The elbow joint of a kiosk robot arm is open at its rear, where the 48 V drive board sits. It needs a removable cover, 1,000 a year.

Datum: the lowest point of the housing's rear edge, z = 0, outward positive; angles from the side port.

- The edge follows an arc seen from the side: z 0 opposite the port, 6 at the sides, 13 at the port. The housing is about 81 mm across there, with a 76 mm bore.
- A silicone gasket lies on the edge, 1.6 mm thick when squeezed.
- Three pillars with M2.5 threads end at z 25, on radius 34 at 0°, 120° and 240°. Their M2.5 x 6 socket-head screws have a sealing coat under the heads.
- Brake knob and cable loops reach z 24.
- The drive board, 66 mm across, lies in the bore at z 0.2 to 1.8.
- The outside continues the housing's slightly barrelled shape, and is wiped daily.
- IP54; knocks from cups and hands must not bend the pillars.
- A technician opens it from outside with one key.

A thin, closed shell with inside features, wanted by the thousand, suits injection moulding. PC-ABS V0 is tough and flame-retardant enough to sit over a 48 V board.

The wall is 2 mm. The top lies at z 30 with a shallow dish 1.2 mm deep, which leaves the cables their room. The rim follows the housing's arc, 1.6 mm above it, so the gasket is squeezed evenly.

Three bosses land on the pillars. Each has a 5 mm well for the screw head over a 2 mm floor, and runs outward into the side wall.

The pillars are slender and should not locate the cap. Five pairs of ribs, each rib 0.7 mm thick at the foot and the two 4 mm apart at the bore, reach 2.5 mm past the housing's edge into its bore with 0.15 mm of play. They centre the cap and take side knocks.

Ribs have 0.5° of draft and bosses 1.5°. Their roots are rounded to only 0.6 mm, since more material there would sink the painted face.

The ribs stand in pairs for the sake of that face too. Draft would widen a single rib from 1.5 mm at the foot to as much as 2.0 mm at the roof, 75 to 100% of the wall, where PC-ABS allows about 60%, so sink marks would show. A rib of 0.7 mm grows to 1.2 mm, about 60%, and a pair still sets 1.4 mm of plastic against a side knock.

The model, in CadQuery:

```python
"""Elbow cap.

z = 0 is the front end of the joint's housing; the brief's datum lies at z = 92. +z points outward, +x toward the side port.
"""

import math
import cadquery as cq

SKIN, TOP, SEAM, CROWN, DISH_R = (41.5, 41.5, 39.5), 122, (92, 98, 105), 5.5, 29.5
PORT_Z, CAP_SCREW_R, CAP_SCREW_START = 56, 34, 0
# inside
ROOM_R, CAP_SEAT = 38, 117
LEAD_IN = 0.5
CLEARANCE = 2.9
PILLAR_START = 60
CAP_WALL, DISH = 2, 1.2
GASKET_T = 1.6
RIB_ANGLES, RIB_W, RIB_DEPTH, RIB_REACH, RIB_PLAY = (0, 74, 152, -152, -74), 0.7, 4.5, 2.5, 0.15
RIB_PITCH = 4  # between the two ribs of a pair, at the bore; draft widens each to 1.2 at the roof, about 60 % of the wall
CAP_SCREW_BORE = 5
CAP_BOSS_R = 3.9
CAP_FLOOR = 2
ROOT_R = 0.6  # at the roots of ribs and bosses; more would sink the painted face


def skin_r(z):
    """The barrelled outside of housing and cap."""
    stations = (0, PORT_Z, TOP)
    return sum(r * math.prod((z - b) / (a - b) for b in stations if b != a) for a, r in zip(stations, SKIN))


def barrel(z0, z1, inset, crown):
    """The barrel, with a rounded crown and a dished top."""
    side = [(skin_r(z) - inset, z) for z in (z0, (z0 + z1) / 2, z1)]
    profile = (
        cq.Sketch()
        .arc(*side)
        .segment((DISH_R + 2 * DISH, z1))
        .segment((DISH_R, z1 - DISH))
        .segment((0, z1 - DISH))
        .segment((0, z0))
        .close()
        .assemble()
        .vertices(cq.selectors.NearestToPointSelector((*side[-1], 0)))
        .fillet(crown)
    )
    return cq.Workplane("XZ").placeSketch(profile).revolve(360, (0, 0), (0, 1))


def seam_z(x):
    """Height of the arc that the cap's seam follows, seen from the side."""
    arc = cq.Edge.makeThreePointArc(*[cq.Vector(k * SKIN[1], z, 0) for k, z in zip((-1, 0, 1), SEAM)])
    center, r = arc.arcCenter(), arc.radius()
    return center.y - math.sqrt(r * r - (x - center.x) ** 2)


def above_seam(lift=0, reach=60):
    """All that lies on the cap's side of the seam."""
    arc = [(x, seam_z(x) + lift) for x in (-reach, 0, reach)]
    return (
        cq.Workplane("XZ")
        .moveTo(*arc[0])
        .threePointArc(arc[1], arc[2])
        .lineTo(reach, TOP + 50)
        .lineTo(-reach, TOP + 50)
        .close()
        .extrude(60, both=True)
    )


def cap_outside():
    """The cap as a solid, with its screw wells."""
    well = cq.Solid.makeCone(CAP_SCREW_BORE / 2, CAP_SCREW_BORE / 2 + 0.2, 10)
    wells = (
        cq.Workplane("XY", origin=(0, 0, CAP_SEAT + CAP_FLOOR))
        .polarArray(CAP_SCREW_R, CAP_SCREW_START, 360, 3)
        .eachpoint(lambda loc: well.moved(loc), True)
    )
    return barrel(SEAM[0] - 5, TOP, 0, CROWN).cut(wells)


def rib_feet():
    """Angle and lower end of each rib."""
    half = math.degrees(RIB_PITCH / 2 / ROOM_R)
    turned = [angle + PILLAR_START - CAP_SCREW_START + side * half for angle in RIB_ANGLES for side in (-1, 1)]
    return [(angle, seam_z(ROOM_R * math.cos(math.radians(angle))) - RIB_REACH) for angle in turned]


def rib(angle, z, height):
    """A rib with sharp corners, widening upward by half a degree on each side."""
    draft = 2 * height * math.tan(math.radians(0.5))
    return (
        cq.Workplane("XY", origin=(0, 0, z))
        .transformed(rotate=(0, 0, angle))
        .center(ROOM_R, 0)
        .rect(2 * RIB_DEPTH, RIB_W)
        .workplane(offset=height)
        .rect(2 * RIB_DEPTH + draft, RIB_W + draft)
        .loft()
    )


def rib_ends():
    """They reach into the housing's bore, centre the cap and keep knocks off its pillars"""
    ends, r = [], ROOM_R - RIB_PLAY
    for angle, z in rib_feet():
        bore = (
            cq.Workplane("XZ")
            .polyline([
                (0, z),
                (r - 0.04 - LEAD_IN, z),
                (r - 0.04 + 0.01 * LEAD_IN, z + LEAD_IN),
                (r + 0.04, z + 8),
                (0, z + 8),
            ])
            .close()
            .revolve(360, (0, 0), (0, 1))
        )
        ends.append(rib(angle, z, 7).intersect(bore))
    return ends


def cap_inside():
    """The room under the cap, less its three bosses and five pairs of ribs, with the holes that lead out of it."""
    top = TOP - CAP_WALL
    crown = min(CROWN - CAP_WALL, top - CAP_SEAT)  # it ends above the bosses' seats
    room = barrel(SEAM[0] - 8, top, CAP_WALL, crown)
    dish_step = room.edges("%CIRCLE").filter(lambda e: e.IsClosed()).sort(lambda e: e.Length())[:2]
    room = dish_step.fillet(CAP_WALL / 2)
    wall = room.val().Shells()[0]
    wall_edges = cq.Compound.makeCompound(wall.Edges())

    def is_root(edge):
        """True for the edges along which a boss or rib meets the wall."""
        middle = cq.Vertex.makeVertex(*edge.positionAt(0.5).toTuple())
        return middle.distance(wall) < 0.01 and middle.distance(wall_edges) > 0.01

    bosses = (
        cq.Workplane("XY", origin=(0, 0, CAP_SEAT))
        .polarArray(CAP_SCREW_R + 5, CAP_SCREW_START, 360, 3)
        .slot2D(10 + 2 * CAP_BOSS_R, 2 * CAP_BOSS_R)
        .extrude(10, taper=-1.5)
    )
    room = room.cut(bosses)
    for angle, z in rib_feet():
        room = room.cut(rib(angle, z, top + 1 - z))
    room = room.edges().filter(is_root).fillet(ROOT_R)

    screw_holes = (
        cq.Workplane("XY", origin=(0, 0, CAP_SEAT))
        .polarArray(CAP_SCREW_R, CAP_SCREW_START, 360, 3)
        .circle(CLEARANCE / 2)
        .extrude(CAP_FLOOR)
    )
    return room.union(screw_holes)


part = cap_outside().cut(cap_inside()).intersect(above_seam(GASKET_T))
for end in rib_ends():
    part = part.union(end)

result = part
```
